This door shuts a chemical cabinet's vessel room; operators must see leaks through it. From the bay's middle and the site floor, in mm:

- Opening: 642 wide, 482 to 1,925 high, with a 7 mm gasket land round it.
- Five hinges, heights 583 to 1,823: two M5 screws each, 313 left, 24 apart. Pivot 338 left, 6.5 in front of the door; swing 120°. Fixed leaves begin 346 left.
- Latches, 303 right, heights 655 and 1,757: 11.9 mm stems. The door stops a 5.9 mm peg, 3.5 long, at radius 11.5: right shut, down open.
- Switch magnet: M4, 305 right, 736 ± 34. Handle: M6, 233 right, 1,204 ± 118.
- Regulators project 296 left, heights 1,643 and 1,738: nuts, 40 mm across, to 4 mm into the door, then knobs, 34 mm across, to 41 mm in front of it.
- Drip strip inside: 610 long, height 554.
- A window starts at 2,018.

At 250 Pa draught, 102 m³/h must enter low, above the 482 spill level. Acid fumes. 80 a year.

A see-through door in acid fumes suggests clear PVC. It is routed from 10 mm sheet, 684 x 1,488 mm, which overlaps the opening by at least 21 mm on every side and so covers the gasket land, but for 1 mm beside the regulators.

The thickness serves the fittings. Hinges and magnet screw into threads in the sheet. On the inner face, a curved slot 4 mm deep at each latch stops the peg at shut and at open, and 6 mm of sheet remains in front of it.

Air enters by sixteen 16 mm holes near the foot: 3,217 mm² x 0.62 x 20.4 m/s = 146 m³/h, more than the 102 needed. Their lower edges are at 520 mm, 38 mm above the spill level, and the row is shorter than the drip strip above it.

The regulators pass through 54 mm holes. These are centred 1 mm further from the hinges than the regulators are. As the door swings, each hole's inner rim on the hinge side runs √(16² + 16.5²) = 23.0 mm from the pivot, and the knob begins at 25 mm. On the far side the outer rim runs √(70² + 6.5²) = 70.3 mm from the pivot, and the knob stays within √(59² + 34.5²) = 68.3 mm. That leaves 2 mm on both sides. Holes of 52 mm with the same far rim would run √(18² + 16.5²) = 24.4 mm from the pivot on the hinge side, and a welded plastic cabinet can't be trusted to hold the 0.6 mm left. The price is that the holes reach 322 mm left, 1 mm into the gasket land over a height of 15 mm; the other 6 mm of the land still seals there.

The part in CadQuery (millimetres):

```python
"""Door, lying on its inner face (z = 0): x runs right from the bay's middle, y is the height above the site floor."""

import math

import cadquery as cq

CLEAR = {4: 4.5, 5: 5.5, 6: 6.6, 8: 9, 10: 11}
PANE_W = 684
PANE_R = 32
DOOR_Z, DOOR_T = (459, 1947), 10
VENT_Z, VENT_D, VENT_PITCH, VENT_COUNT = 528, 16, 36.5, 16
HINGE_X = -338
HINGE_Z = [583 + 310 * i for i in range(5)]
LEAF_SCREW_X, LEAF_SCREW_Z = 25, 12
LATCH_X, LATCH_Z, LATCH_STEM = 303, (655, 1757), 12
LATCH_TURN = 90
STOP_R = 11.5
STOP_SLOT = 6
STOP_DEPTH = 4
HANDLE_X = 233
HANDLE_Z = 1204
HANDLE_L = 236
INTERLOCK_Z = 736
INTERLOCK_HOLES = 68
MAGNET_X = 305
REGULATOR_X = -296
REGULATOR_Z = (1643, 1738)
SIDES = (-1, 1)


def leaf_screws(side):
    return [(HINGE_X + side * LEAF_SCREW_X, z + s * LEAF_SCREW_Z) for z in HINGE_Z for s in SIDES]


def interlock_screws(x):
    return [(x, INTERLOCK_Z + s * INTERLOCK_HOLES / 2) for s in SIDES]


def polar(radius, angle, ahead=0):
    """Point at a radius and angle, moved ahead along the tangent."""
    a = math.radians(angle)
    return (radius * math.cos(a) - ahead * math.sin(a), radius * math.sin(a) + ahead * math.cos(a))


HANDLE_SCREWS = [(HANDLE_X, HANDLE_Z + s * HANDLE_L / 2) for s in SIDES]

door = (
    cq.Workplane("XY")
    .moveTo(0, sum(DOOR_Z) / 2)
    .rect(PANE_W, DOOR_Z[1] - DOOR_Z[0])
    .extrude(DOOR_T)
    .edges("|Z")
    .fillet(PANE_R)
)

holes = [
    (VENT_D, [(VENT_PITCH * (i - (VENT_COUNT - 1) / 2), VENT_Z) for i in range(VENT_COUNT)]),
    (54, [(REGULATOR_X + 1, z) for z in REGULATOR_Z]),  # pass the knobs with 2 mm to spare as the door swings
    (LATCH_STEM, [(LATCH_X, z) for z in LATCH_Z]),
    (CLEAR[6], HANDLE_SCREWS),
    (5, leaf_screws(1)),
    (4, interlock_screws(MAGNET_X)),
]
for d, spots in holes:
    door = door.cut(cq.Workplane("XY").pushPoints(spots).circle(d / 2).extrude(DOOR_T))

# stop the latches at shut and at open
inner, outer = STOP_R - STOP_SLOT / 2, STOP_R + STOP_SLOT / 2
stop = (
    cq.Workplane("XY")
    .moveTo(*polar(inner, 0))
    .threePointArc(polar(STOP_R, 0, STOP_SLOT / 2), polar(outer, 0))
    .threePointArc(polar(outer, -LATCH_TURN / 2), polar(outer, -LATCH_TURN))
    .threePointArc(polar(STOP_R, -LATCH_TURN, -STOP_SLOT / 2), polar(inner, -LATCH_TURN))
    .threePointArc(polar(inner, -LATCH_TURN / 2), polar(inner, 0))
    .close()
    .extrude(STOP_DEPTH)
)
for z in LATCH_Z:
    door = door.cut(stop.translate((LATCH_X, z, 0)))

result = door
```
